A robot's base has to turn 180° both ways and still end on metal. A dog on the turning part therefore pushes a sliding block, which gives way a little before it stops. Design the piece that guides and stops that block.
- Datum: a machined pad on the fixed base, 208 mm long, from 186 to 243 mm from the turning axis. A reducer's rim stands along its inner edge. Two M12 threads, 142 mm apart along the pad; the point midway between them is 208 mm from the axis.
- Block: a foot 31.75 mm square and 9.8 mm high, and on it a post 20 mm across the pad and 31.75 mm along it. It must slide 39 mm to either side of the middle and can't be allowed to lift out.
- The dog sweeps over the pad at a height of 35 mm.
- Force on the block at the end of travel: 3,550 N m at 210 mm, or 17 kN, either way.
- In a crash it may bend but not shatter.
- Dusty hall. 150 a year.

The block needs a track, a roof over its foot and two end stops. One plate gives all three. It is S355, 19.05 mm thick, laser cut, then pocketed and drilled from below. S355 yields before it breaks.

The window for the post is 21 mm wide and 31.75 + 2 × 39 = 109.75 mm long, so its ends are the stops. Below it a pocket 31.95 mm wide and 10 mm deep takes the foot with 0.2 mm of play. The pocket runs 5 mm past the window at each end, so the square foot never jams in its round corners.

That leaves a 9.05 mm roof. The post presses on its end with 17,000 / (20 × 9.05) = 94 MPa, well under yield. Pushed from higher up, the foot also tips against the roof: to be tested.

Height was the limit: plate and M12 heads reach 31 mm, and the dog passes 4 mm above them. Outside, the plate is 44 x 168 mm. It is painted on its top and outer edges only. Pocket, window and underside are masked: 0.08 mm of paint on each side wall would take 0.16 of the foot's 0.2 mm of play, and the block could jam. The seats of the two screw heads are masked too: paint creeps under a head, and the screw goes slack.

The model, in build123d:

```python
"""The guide of the sliding stop. z = 0 is its underside, which lies on the pad. The origin is midway between the two threads, 208 from the turning axis; x runs across the pad and y along it."""

import math
from collections import namedtuple
from dataclasses import dataclass
from build123d import *

LEAD_IN = 0.5
CUTTER_R = 10  # the corners of milled flats
Thread = namedtuple("Thread", "pitch clear head sink")
M = {3: Thread(0.5, 3.4, 5.5, 6.5), 4: Thread(0.7, 4.5, 7, 8), 5: Thread(0.8, 5.5, 8.5, 10), 6: Thread(1, 6.6, 10, 11), 8: Thread(1.25, 9, 13, 15),
     10: Thread(1.5, 11, 16, 18), 12: Thread(1.75, 13.5, 18, 20), 16: Thread(2, 17.5, 24, 26), 20: Thread(2.5, 22, 30, 33)}


def both_sides(spots):
    return [(u, side * v) for u, v in spots for side in (1, -1)]


def facing(way, at, u=0, v=0):
    """The plane at that coordinate which looks along way ("+X" to "-Z"); u and v shift its origin along the other two axes."""
    sign, k = (1 if way[0] == "+" else -1), "XYZ".index(way[1])
    origin = [u, v]
    origin.insert(k, at)
    return Plane(origin, x_dir=(0, 1, 0) if k == 0 else (1, 0, 0), z_dir=[sign * (i == k) for i in range(3)])


@dataclass
class Holes:
    """Like holes that go in from a plane. A thread is drawn at its major diameter; a counterbore has its floor on the plane and is open for rise above it."""
    plane: Plane
    spots: list
    d: float
    depth: float
    kind: str = "drill"  # "drill", "tap" or "ream"
    through: bool = False
    sink: float = 0
    rise: float = 0
    pitch: float = 0
    drilled: float = 0  # the depth of the drill under a thread or a reamed hole
    notches: list = ()  # the angle toward which each counterbore is open

    def __post_init__(self):
        if self.kind == "tap":
            self.pitch = self.pitch or M[self.d].pitch
        self.core = round(self.d - self.pitch + 1e-6, 1) if self.kind == "tap" else self.d - 0.2 * (self.kind == "ream")
        self.drilled = self.drilled or self.depth + (0 if self.through or self.kind == "drill" else 2.5 * self.pitch + 0.5 if self.kind == "tap" else 1)


def cleared(plane, spots, m, grip, rise=0, sink=0):
    """Clearance holes for screws whose heads bear on the plane."""
    return Holes(plane, spots, M[m].clear, grip, through=True, sink=(sink or M[m].sink) * bool(rise), rise=rise)


@dataclass
class Flat:
    """A milled flat or slot: a rectangle with round corners about the plane's origin."""
    plane: Plane
    length: float
    width: float
    corner: float = CUTTER_R


class Round(float):
    """The radius of a rounded corner in a turned shape."""


GUIDE = (44, 168, 19.05)
GUIDE_SCREWS = both_sides([(0, 71)])
GUIDE_POCKET = 10
GUIDE_CORNER = 5
SLIDER_BAR = 31.75
SLIDER_POST = 20
SLIDER_PLAY = 0.1
SLIDER_TRAVEL = 39


def named(**features):
    return namedtuple("Work", features)(**features)


def chamfered(points):
    """The (radius, z) corners of a turned shape. A third number chamfers that corner; a Round gives the two ends of its arc."""
    corners = []
    for before, (r, z, *edge), after in zip(points[-1:] + points, points, points[1:] + points[:1]):
        corners += [(r + (p[0] - r) * edge[0] / math.dist(p[:2], (r, z)), z + (p[1] - z) * edge[0] / math.dist(p[:2], (r, z))) for p in (before, after)] if edge else [(r, z)]
    return corners


def half_section(points):
    with BuildSketch(Plane.XZ) as sketch:
        with BuildLine():
            Polyline(*chamfered([corner[:2] if isinstance(corner[-1], Round) else corner for corner in points]), close=True)
        make_face()
        for r, z, radius in (corner for corner in points if isinstance(corner[-1], Round)):
            fillet(vertices().sort_by_distance((r, z, 0))[0], radius)
    return sketch.sketch


def turned(points):
    with BuildPart() as part:
        revolve(half_section(points), Axis.Z)
    return part.part


def hole_tools(h):
    r, core, past = h.d / 2, h.core / 2, 0.5 * h.through
    points = [(0, h.rise), (h.sink / 2, h.rise), (h.sink / 2, 0), (r, 0)] if h.sink else [(0, h.rise), (r, h.rise)]
    points.append((r, -h.depth - past))
    if h.drilled > h.depth:
        points += [(core, -h.depth), (core, -h.drilled)]
    points.append((0, -h.drilled - (past or core * math.tan(math.radians(31)))))
    tool = turned(points)
    if h.notches:
        tool += Solid.make_box(h.sink, h.sink, h.rise, Plane((0, -h.sink / 2, 0)))
    return [tool.moved(h.plane.location * Pos(*spot) * Rot(0, 0, turn)) for spot, turn in zip(h.spots, h.notches or [0] * len(h.spots))]


def seat_tool(seat):
    points, z = [(0, seat.clear)] + ([(seat.face, seat.clear), (seat.face, 0)] if seat.face else []), 0
    for k, (r, depth) in enumerate(seat.steps):
        if k == seat.pilot:
            points += [(r + LEAD_IN, seat.clear)] * (len(points) == 1) + [(r + LEAD_IN, z), (r, z - LEAD_IN)]
        else:
            points.append((r, z if len(points) > 1 else seat.clear))
        z = -depth
        points.append((r, z))
    return turned(points + [(0, z)]).moved(seat.plane.location)


def flat_tool(flat):
    with BuildPart() as tool:
        with BuildSketch(flat.plane):
            if flat.corner < flat.width / 2:
                RectangleRounded(flat.length, flat.width, flat.corner)
            else:
                SlotOverall(flat.length, flat.width)
        extrude(amount=20)
    return tool.part


def machine(work):
    """Takes the flats, seats and holes off the part that is being built."""
    for feature in work:
        if not isinstance(feature, Holes):
            add(flat_tool(feature) if isinstance(feature, Flat) else seat_tool(feature), mode=Mode.SUBTRACT)
    add([tool for feature in work if isinstance(feature, Holes) for tool in hole_tools(feature)], mode=Mode.SUBTRACT)


GUIDE_WINDOW = (SLIDER_POST + 1, SLIDER_BAR + 2 * SLIDER_TRAVEL)
GUIDE_WORK = named(pocket=Flat(facing("-Z", GUIDE_POCKET), SLIDER_BAR + 2 * SLIDER_PLAY, GUIDE_WINDOW[1] + 2 * GUIDE_CORNER, GUIDE_CORNER), screws=cleared(facing("-Z", 0), GUIDE_SCREWS, 12, GUIDE[2]))


def guide_blank():
    """The ends of its window stop the slider's post."""
    with BuildSketch() as blank:
        RectangleRounded(*GUIDE[:2], 8)
        RectangleRounded(*GUIDE_WINDOW, 0.5, mode=Mode.SUBTRACT)
    return blank.sketch


with BuildPart() as guide:
    extrude(guide_blank(), GUIDE[2])
    machine(GUIDE_WORK)

result = guide.part
```
